All the robot's controls and sockets go on this wall. Datum: middle of the lower edge, outer face, x to the robot's right. Corners at x = ±77, walls turning 37 degrees at both; floor to deck 114.3 mm.

- Floor and deck: M3 holes at x = 0 and ±62, 3.2 mm behind the face; floor pins, 3 mm, at ±50; deck locating hole, 3.2 mm, at 12.
- Main switch (62, 66) and start button (62, 40): M12 bushes.
- Charging socket (-62, 40), M8 x 1; service socket (-62, 66), M10 x 1. Both screw in.
- Antenna jacks (±48, 92): 1/4-36, reaching 11.4 mm from our inner face. The nut takes 2.5 mm, the antenna's plug 5.
- Stop-button pod: M3 screws from outside at (±26, 18) and (±26, 62), 3 mm pegs at (±26, 40), lead through a grommet for a 14 mm hole at (0, 48). A blow brings 150 N at 45 degrees.

Quantity: 50 a year.

Threads in the face and in the edges call for some thickness, and the antenna jacks call for little. I use 6.35 mm 6061 flat bar and sink it locally. Without a sink, a jack would have 11.4 - 6.35 - 2.5 = 2.5 mm left for a plug that needs 5. A counterbore, 14 mm wide and 3 deep, leaves 5.5 mm.

The bar is mitred at 18.5 degrees at both ends, squared on the mill and drilled. The charging and service sockets screw straight into tapped holes. Switch and start button pass through 12.5 mm holes and take nuts.

The pod's screws get through threads in the full thickness. Its pegs enter 3.4 mm holes and help carry the downward part of a blow, 106 N. The 14 mm lead hole has a 0.5 mm chamfer for its grommet.

In the edges are three M3 threads each, two holes for the floor pins and a reamed seat for the deck's pin.

CAD program (FreeCAD, mm):

```python
"""Rear panel."""

import math
import FreeCAD as App
import Part
from FreeCAD import Vector

M3, M3_CORE, M3_FREE = 3, 2.5, 3.4
TAP_RUN = 3  # a blind hole is drilled this much deeper than its thread
LEAD_IN = 0.5
WALL_T, WALL_H = 6.35, 114.3  # 1/4 inch flat bar with both edges milled square
REAR_X, REAR_Y = 183, 77
SIDE_Y, SIDE_TO = 166, 116
SEAM = 0.3  # off each mitred end, for the saw's scatter
EDGE_TAP = 9
END_SCREW = 15  # from a panel's corner to its outer screws
DOWEL_D = 3
END_DOWEL = 27
DOWEL_SEAT, DOWEL_HOLE, DOWEL_DEPTH = 2.98, 3.2, 7
TOP_DOWEL = 12
TOP_DOWEL_SEAT = 9
SWITCH_AT = (62, 66)
START_AT = (62, 40)
JACK_AT = (-62, 40)
JACK_D = 8
SERVICE_AT = (-62, 66)
SERVICE_D = 10
RADIOS_AT = [(-48, 92), (48, 92)]
SMA_SINK_D = 14
SMA_SINK = 3
SWITCH_HOLE, SMA_HOLE = 12.5, 6.6
POD_H = 40
POD_SCREWS = [(x, y) for x in (-26, 26) for y in (-22, 22)]
POD_PEGS = [(-26, 0), (26, 0)]
STOP_LEAD_H = 48
STOP_LEAD_HOLE = 14


def tapped_m3(at, way, depth):
    return [Part.makeCylinder(M3 / 2, depth, at, way),
            Part.makeCylinder(M3_CORE / 2, depth + TAP_RUN, at, way)]


def countersunk(at, way, radius, sink_radius, depth):
    """A hole with a 90 degree countersink."""
    return [Part.makeCylinder(radius, depth, at, way),
            Part.makeCone(sink_radius, radius, sink_radius - radius, at, way)]


def through(at, d):
    return Part.makeCylinder(d / 2, WALL_T + 2, Vector(at[0], at[1], -WALL_T - 1))


POD_PANEL_SCREWS, POD_PANEL_PEGS = ([(x, POD_H + y) for x, y in places] for places in (POD_SCREWS, POD_PEGS))


def panel_blank():
    """A length of flat bar, mitred at both ends and tapped in both edges."""
    half = REAR_Y - SEAM
    mitre = math.atan2(REAR_X - SIDE_TO, SIDE_Y - REAR_Y) / 2
    inset = WALL_T * math.tan(mitre)
    profile = Part.makePolygon([Vector(-half, 0, 0), Vector(inset - half, 0, -WALL_T),
                                Vector(half - inset, 0, -WALL_T), Vector(half, 0, 0),
                                Vector(-half, 0, 0)])
    blank = Part.Face(profile).extrude(Vector(0, WALL_H, 0))

    holes = []
    for height, way in ((0, 1), (WALL_H, -1)):
        for k in (-1, 0, 1):
            at = Vector(k * (REAR_Y - END_SCREW), height, -WALL_T / 2)
            holes += tapped_m3(at, Vector(0, way, 0), EDGE_TAP)
    for k in (-1, 1):
        at = Vector(k * (REAR_Y - END_DOWEL), 0, -WALL_T / 2)
        holes += countersunk(at, Vector(0, 1, 0), DOWEL_HOLE / 2, DOWEL_D / 2 + LEAD_IN, DOWEL_DEPTH)
    holes += countersunk(Vector(TOP_DOWEL, WALL_H, -WALL_T / 2), Vector(0, -1, 0),
                         DOWEL_SEAT / 2, DOWEL_D / 2 + 0.3, TOP_DOWEL_SEAT)  # reamed
    return blank.cut(holes)


holes = [through(at, SWITCH_HOLE) for at in (SWITCH_AT, START_AT)]
for at, d in ((JACK_AT, JACK_D), (SERVICE_AT, SERVICE_D)):  # tapped, with a fine pitch
    holes.append(through(at, d))
holes += countersunk(Vector(0, STOP_LEAD_H, 0), Vector(0, 0, -1),
                     STOP_LEAD_HOLE / 2, STOP_LEAD_HOLE / 2 + LEAD_IN, WALL_T + 1)
holes += [through(at, M3) for at in POD_PANEL_SCREWS]
holes += [through(at, M3_FREE) for at in POD_PANEL_PEGS]
for x, y in RADIOS_AT:
    holes.append(through((x, y), SMA_HOLE))
    holes.append(Part.makeCylinder(SMA_SINK_D / 2, SMA_SINK, Vector(x, y, -SMA_SINK)))

result = panel_blank().cut(holes)
Part.show(result)
```
